A 165 x 216 mm picture frame stands upright or on its right side, propped by one folding leg. Seen from behind, the datum is the middle of the back's outer face: x right, y up, z outward.

- The hinge pin's middle is at (−13, 27.5, 1.2). The pin rises 32.5 degrees to the right. The leg's inner face lies 1.2 mm outside the pin's axis.
- A stay stops the leg at 35 degrees.
- Upright, the frame leans back 15.5 degrees; on its side, 13 degrees. Both times the edge it rests on runs through the corner at (82.5, −108, −3.2).
- Folded, the leg must not show past the frame.
- The hinge leaf is 26 mm wide and ends 18 mm below the pin. Its teeth go 1.9 mm deep and must not come through.
- The stay's 18 x 15 mm clip is fixed 75 to 100 mm below the pin.
- The foot carries 1 N, or 4 N if the frame is lifted by it.
- Up to 5 mm thick; 50,000 a year; dry rooms.

The leg must meet the table in two positions, so its end has two straight foot edges. Each is cut where the leg's inner face meets the table in that position. They are about 39 mm long for upright and 48 mm for the side, with a short blunt tip between them.

The body starts 1.5 mm below the pin and ends 158 mm below it. Folded, it then stays about 5 mm inside the frame's side and just under 2 mm inside its lower edge. It is 36 mm wide at the top, 5 mm more than the hinge leaf on each side, and flares 7 degrees a side to about 65 mm, which makes room for long feet.

Dense card 2.5 mm thick leaves 0.6 mm beyond the teeth. Lifting by the tip bends it by 4 N × 61 mm at the stay, about 4 MPa over the full width. The clip's teeth cut into that width, so this needs testing.

The outline is flat, with 1 mm corner radii, and comes off a steel-rule die in one stroke.

The model, in OpenSCAD:

```openscad
// Leg. The inner face lies on z = 0. The origin is 1.2 mm outside the pin's middle, x runs along the pin, y up the leg, z outward. Each foot edge lies flat on the table.

$fn = 96;

FRAME_W = 165;
FRAME_H = 216;
RAIL_EASE = 0.5;
BOARD_T = 2.5;
FACING_T = 0.2;
BACK_T = BOARD_T + FACING_T;
HINGE_X = -13;
HINGE_Y = 27.5;
HINGE_SLANT = 32.5;
KNUCKLE_BORE = 1.6;
LEAF_T = 0.4;
BARREL_R = KNUCKLE_BORE / 2 + LEAF_T;

// the frame leans so far upright, and on its right rail
LEG_OPEN = 35;
LEAN = 15.5;
SIDE_LEAN = 13;

// top and length: from the pin
LEG_TOP = 1.5;
LEG_L = 158;
LEG_TOP_W = 36;
LEG_TAPER = 7;
LEG_CORNER = 1;

HEEL = [FRAME_W / 2, -FRAME_H / 2, -BACK_T - RAIL_EASE];  // the corner that is on the table both ways
HINGE = [HINGE_X, HINGE_Y, BARREL_R];

function turn_x(a) = [[1, 0, 0], [0, cos(a), -sin(a)], [0, sin(a), cos(a)]];
function turn_y(a) = [[cos(a), 0, sin(a)], [0, 1, 0], [-sin(a), 0, cos(a)]];
function turn_z(a) = [[cos(a), -sin(a), 0], [sin(a), cos(a), 0], [0, 0, 1]];

// A point of the leg's inner face, as the frame sees it with the leg swung open.
function in_frame(p) =
    HINGE + turn_z(HINGE_SLANT) * (turn_x(-LEG_OPEN) * [p.x, p.y, BARREL_R]);

// The point where the line from start to end meets the table, given the table's normal in the frame.
function crossing(normal, start, end) =
    let (
        from = in_frame(start),
        along = in_frame(end) - from
    )
    start + (end - start) * (((HEEL - from) * normal) / (along * normal));

flare = LEG_TOP_W / 2 + (LEG_L - LEG_TOP) * tan(LEG_TAPER);
bottom_left = [-flare, -LEG_L];
bottom_right = [flare, -LEG_L];
top_right = [LEG_TOP_W / 2, -LEG_TOP];
top_left = [-LEG_TOP_W / 2, -LEG_TOP];

upright = turn_x(-90 - LEAN) * [0, 0, 1];
on_side = turn_y(-90 - SIDE_LEAN) * [0, 0, 1];

outline = [
    crossing(upright, bottom_left, top_left),
    crossing(upright, bottom_left, bottom_right),
    crossing(on_side, bottom_left, bottom_right),
    crossing(on_side, bottom_right, top_right),
    top_right,
    top_left,
];

module leg() {
    linear_extrude(BOARD_T)
        offset(r = LEG_CORNER)
            offset(delta = -LEG_CORNER)
                polygon(outline);
}

leg();
```
